A small sensor board rides in the open on top of a laser gantry's carriage and needs a cover against spatter, dust and stray hands, 100 a year. Measured from the board's centre on the carriage's top face, X across and Y to the rear, the board is 46 mm in X and 32 in Y, its leads arch up to 30 mm high, and two M3 threads wait at X = ±36, Y = 0. Two leads arrive from a bush in a plate 30 mm in front, 24 mm above the carriage, and one leaves to the rear at a height of 28 mm; a cable and a bar leave 42 mm free on either side in X, and the board's state lamps should be visible without removing the cover.

The leads come in at the front and go out at the rear, so the cover can be a tunnel with both ends open. That needs no cable holes, the lamps can be seen from the end, and the hood lifts off without unplugging anything. But it does not keep dust out: each end is a hole 50.5 mm wide and 33 high, and fine metal dust that drifts in could bridge the contacts of a bare board. So I ask the board's designer for a clear acrylic conformal coating, about 0.05 mm thick, on both faces and over the solder joints, with the connectors masked. Dust then settles on the coating, the plugs cover the contacts inside the connectors, and the lamps still show. A finger can also reach in from the rear, where it meets no more than 24 V.

I cut it by laser from 1.5 mm 5052 sheet, make four bends and anodise it. Inside it is 50.5 mm wide, 2 mm clear of the board on each side, and 33 mm high, 3 mm above the leads. At 50 mm long it reaches 9 mm past the board at both ends, as a roof against falling spatter, and stops 5 mm short of the plate in front.

The feet turn outward, so both M3 screws are reached from above. They end 41 mm from the middle, inside the 42 available. The inside bend radius equals the sheet's thickness.

CAD program (build123d, mm):

```python
"""Board hood. Here the tunnel runs along X and the screws lie at Y = -36 and 36; on the carriage it is turned 90 degrees about Z, so that it runs along Y."""

from build123d import *

UP = (0, 0, 1)
HANGS = (Align.CENTER, Align.CENTER, Align.MAX)
CLEAR = {3: 3.4, 4: 4.5, 5: 5.5, 6: 6.6, 8: 9}  # ISO 273 medium
SINK = {3: 6, 4: 8, 5: 9.5, 6: 11, 8: 15}  # counterbores for ISO 4762


def grid(xs, ys, zs):
    return [(x, y, z) for x in xs for y in ys for z in zs]


def pair(half):
    return (-half, half)


HOOD_T = 1.5
HOOD_L = 50
HOOD_SCREWS = pair(36)
HOOD_LINE = [(-41, HOOD_T / 2), (-26, HOOD_T / 2), (-26, 34), (26, 34), (26, HOOD_T / 2), (41, HOOD_T / 2)]


def facing(points, out):
    return [Location(Plane(origin=p, z_dir=out)) for p in points]


def drilled(points, out, d, depth):
    with Locations(*facing(points, out)):
        Cylinder(d / 2, depth, align=HANGS, mode=Mode.SUBTRACT)


def cleared(points, out, m, depth, grip=None):
    """Clearance holes; with grip they are counterbored so that this much stays under the head."""
    drilled(points, out, CLEAR[m], depth)
    if grip:
        drilled(points, out, SINK[m], depth - grip)


def folded(line, thickness, plane):
    """The section of a bent sheet along its middle line; the inside radius is one thickness."""
    with BuildSketch(plane) as sketch:
        with BuildLine():
            FilletPolyline(*line, radius=1.5 * thickness)
        trace(line_width=thickness)
    return sketch.sketch


with BuildPart() as hood:
    extrude(folded(HOOD_LINE, HOOD_T, Plane.YZ), HOOD_L / 2, both=True)
    cleared(grid([0], HOOD_SCREWS, [HOOD_T]), UP, 3, HOOD_T)

result = hood.part
```
